Needed: the piece that mounts a gearmotor on the bearing wall of a press crank, in line with the shaft. Distances run outward from the wall's outer face, on the crank's axis.

- Wall: 80 mm H7 bore; four M8 threads, 18 deep, at 45° on a 130 mm circle. The face extends 73 mm to either side and 78 mm below the axis.
- Crankshaft: 50 mm diameter, turning, ends 10 mm outside the wall.
- Gearbox: spigot 110 mm, 12 long; flange 10 thick with four 9 mm holes, also at 45° on a 130 mm circle. Its keyed shaft slides into the crankshaft.
- Peak torque 400 N m; the gearmotor weighs about 20 kg.
- 80 a year, for a clean, dry cabinet.

Two centrings have to be true to each other, since the gearbox shaft slides straight into the crankshaft. A milled C45 plate, 130 mm square, carries both: a 5 mm high boss of 79.96 for the wall's bore and a 110 H7 recess for the gearbox.

The thickness is a sum. The crankshaft sticks out 10, I leave 3 of air, and the spigot needs 12: 25 mm. The recess is 13 deep, so the flange seats before the spigot bottoms. A 60 mm bore leaves 5 mm round the turning shaft.

Because both neighbours use the same bolt circle, four M8 x 50 screws clamp flange, plate and wall together: 10 + 25, with 15 mm left in the thread. At 400 N m each would have to hold 400 / (4 x 0.065) = 1.5 kN by friction; at 16 kN of preload and a friction of 0.15 it holds 2.4. The plate needs no threads of its own. It is nickel-plated against rust.

CAD program (CadQuery, mm):

```python
"""Press adapter."""

import math
import cadquery as cq


def grid(across, along, x=0, y=0):
    """The four corners of a rectangle about (x, y)."""
    return [(x + i * across / 2, y + j * along / 2) for i in (-1, 1) for j in (-1, 1)]


def bolt_circle(d):
    """Four holes at 45 degrees."""
    return grid(d / math.sqrt(2), d / math.sqrt(2))


CLEARANCE = {3: 3.4, 4: 4.5, 5: 5.5, 6: 6.6, 8: 9, 10: 11, 12: 13.5, 16: 17.5}
RUNNING = 0.04
LEAD_IN = 1
MAIN_BEARING = (50, 90, 20)
MAIN_FLANGE = bolt_circle(130)
ADAPTER = 130
MAIN_ADAPTER_T = 25

plate = (
    cq.Workplane("XY")
    .box(ADAPTER, ADAPTER, MAIN_ADAPTER_T, centered=(True, True, False))
    .edges("|Z")
    .fillet(12)
    .faces("<Z")
    .workplane()
    .circle((MAIN_BEARING[1] - 10 - RUNNING) / 2)
    .extrude(5)  # centres in the wall's bore
    .faces(">Z")
    .workplane()
    .cboreHole(60, 110, 13)  # counterbore to H7
    .faces(">Z")
    .edges(cq.selectors.RadiusNthSelector(-1))
    .chamfer(LEAD_IN)
    .faces(">Z")
    .workplane()
    .pushPoints(MAIN_FLANGE)
    .hole(CLEARANCE[8])
)

result = plate
```
